Two of these carry a robot's sensor deck above its lid. From the lid's centre line they stand at x = ±78, on one line across the robot.

Below is the lid, 2 mm sheet with an 8.4 mm hole at each place; above is the deck, 3 mm sheet with a 9 mm hole. M8 screws, 16 mm long, enter from under the lid, with a 1 mm seal, and from above the deck. Between the two stands a router, 54 mm high, reaching to x = ±55; small screw heads hang 2 mm below the deck over it.

Loads from hands: 200 N down on the deck at x = 165, or 150 N sideways from any side, 168 mm above the lid. The place is open to rain and sun. Yearly: 100.

The awkward load is 150 N from front or rear, since both pillars stand on one line and only their own width resists tipping. The moment is 150 x 0.168 = 25 N m. On a 40 mm square foot each screw works 20 mm from the edge and pulls 630 N, which is light for M8. A slimmer post would raise that in proportion. Forty is also about the most that fits, with 3 mm left to the router.

I saw the pillar from 40 mm slot profile in 6063-T6. It is light for its width, and its core hole only needs tapping M8 at each end, so saw and tap are the whole job. The stock to order is 40 x 40 with slot 8, which is 8.2 mm wide, and a 6.8 mm core hole. A 20 mm profile doubled in size would have slots 12.4 mm wide, which isn't sold; slot 10 profile often has a wider core, in which M8 finds no metal. Nothing here uses the slots. The threads are 18 mm deep, and the screws reach 13 mm into them.

At 60 mm long it leaves 4 mm between the router and the screw heads. Anodising protects it outdoors.

The part in FreeCAD (millimetres):

```python
"""Deck pillar. Origin at the middle of its length, z up; the lid's top is at z = -30."""

import FreeCAD as App
import Part
from FreeCAD import Vector

PITCH = {2: 0.4, 3: 0.5, 4: 0.7, 5: 0.8, 6: 1, 8: 1.25}
PILLAR = 40
PILLAR_H = 60


def outline(points, z):
    """A closed outline."""
    corners = [Vector(x, y, z) for x, y in points]
    return Part.Face(Part.makePolygon(corners + corners[:1]))


def blind(part, points, d, depth):
    """Holes up from the given points, in the given part."""
    return part.cut([Part.makeCylinder(d / 2, depth, Vector(*p)) for p in points])


def slot_profile(size):
    """The corners of a square profile with a T-slot in each face (slot 8 of the 40 series, 8.2 wide and 12.25 deep)."""
    face = size / 2
    lip, side, floor = face - 4.5, face - 7.5, face - 12.25  # under the slot's lips, where its sides begin to close in, and its floor
    quarter = [(face, 1 - face), (face, -4.1), (lip, -4.1), (lip, -10), (side, -10), (floor, -5.25), (floor, 5.25), (side, 10), (lip, 10), (lip, 4.1), (face, 4.1), (face, face - 1)]
    return [(x * c - y * s, x * s + y * c) for c, s in ((1, 0), (0, 1), (-1, 0), (0, -1)) for x, y in quarter]


PROFILE_THREAD = 18
size = PILLAR
length = PILLAR_H
d = 8
thread = PROFILE_THREAD

bar = outline(slot_profile(size), -length / 2).extrude(Vector(0, 0, length))
bar = bar.cut(Part.makeCylinder(round(d - PITCH[d], 1) / 2, length, Vector(0, 0, -length / 2)))
bar = blind(bar, [(0, 0, -length / 2), (0, 0, length / 2 - thread)], d, thread)

result = bar.removeSplitter()
Part.show(result)
```
